Two equal plates stand in a bath and hold a sloping work frame between them. Datum: bath centre on the floor, y to the rear, z up, in millimetres.

- The frame bears on the plate's inner face at x = 113. Its M6 screws are at (y, z) = (−9.2, 74.5) and (72.3, 36.4).
- A lifting handle's 5 mm pin turns at (35, 88) and reaches x = 124.
- The tank's side wall is at x = 130 and its end walls at y = ±165. Screw heads need 4 outside the plate.
- The plates alone locate the frame lengthwise, within 5 either way.
- Sound leaves the floor as far out as x = 103.5. A 13 drain opening lies at y = 148, under one of the plates.
- Liquid must flow beneath. It is water or mild alkaline cleaner at 80 °C.
- Lifted weight is 16 N, shared by both plates.
- 600 plates a year.

The plate is leg, locator and handle bearing in one. I profile it from 10 mm PVDF, which withstands the liquid and won't scratch the tank. With 4 mm screw heads it leaves 3 mm to the side wall, and the handle's pin passes right through.

It is 324 mm long, so the end walls place it within 3 mm either way. Two feet stand on the floor, outside the sounding area. Between them the lower edge rises to about 55 mm, which lets liquid move freely. Behind the rear foot the edge slopes up from y = 132 mm, so it stands clear of the drain opening.

The upper edge follows what it carries and peaks near the handle. The pivot hole is 5.5 mm, loose enough to swing freely, with about 4 mm of plastic above it. At 8 N the pin presses with only 8 / (5 × 10) = 0.16 MPa. The screw holes are 6.2 mm, and all outer corners are rounded to 8 mm.

The part in build123d (millimetres):

```python
"""Carrier side, drawn flat: x here is the bath's y, y is the height over the floor, and z = 0 is the plate's middle, at x = 118 or -118 in the bath."""

from build123d import *

M5 = 5.5
ARRAY_Y = 35
TILT = 25
CARRIER_AT = (ARRAY_Y - 6, 50)
SIDE_SCREWS = (-45, 45)
SIDE_SCREW_Z = 6
SIDE_HOLE = 6.2
SIDE_OUTLINE = [(-162, 0), (-138, 0), (-5, 56), (100, 0), (132, 0), (162, 14), (162, 50), (40, 96), (-18, 86), (-162, 14)]
SIDE_T, SIDE_R, PIVOT = 10, 8, (ARRAY_Y, 88)
SLOPE = Pos(0, *CARRIER_AT) * Rot(X=-TILT)
SIDE_HOLES = [tuple((SLOPE * Pos(0, v, SIDE_SCREW_Z)).position)[1:] for v in SIDE_SCREWS]


def holes(places, d):
    with Locations(*places):
        Circle(d / 2, mode=Mode.SUBTRACT)


def side_outline():
    with BuildSketch() as outline:
        Polygon(*SIDE_OUTLINE, align=None)
        fillet(outline.vertices(), SIDE_R)
    return outline.sketch


with BuildPart() as side:
    with BuildSketch():
        add(side_outline())
        holes(SIDE_HOLES, SIDE_HOLE)
        holes([PIVOT], M5)
    extrude(amount=SIDE_T / 2, both=True)

result = side.part
```
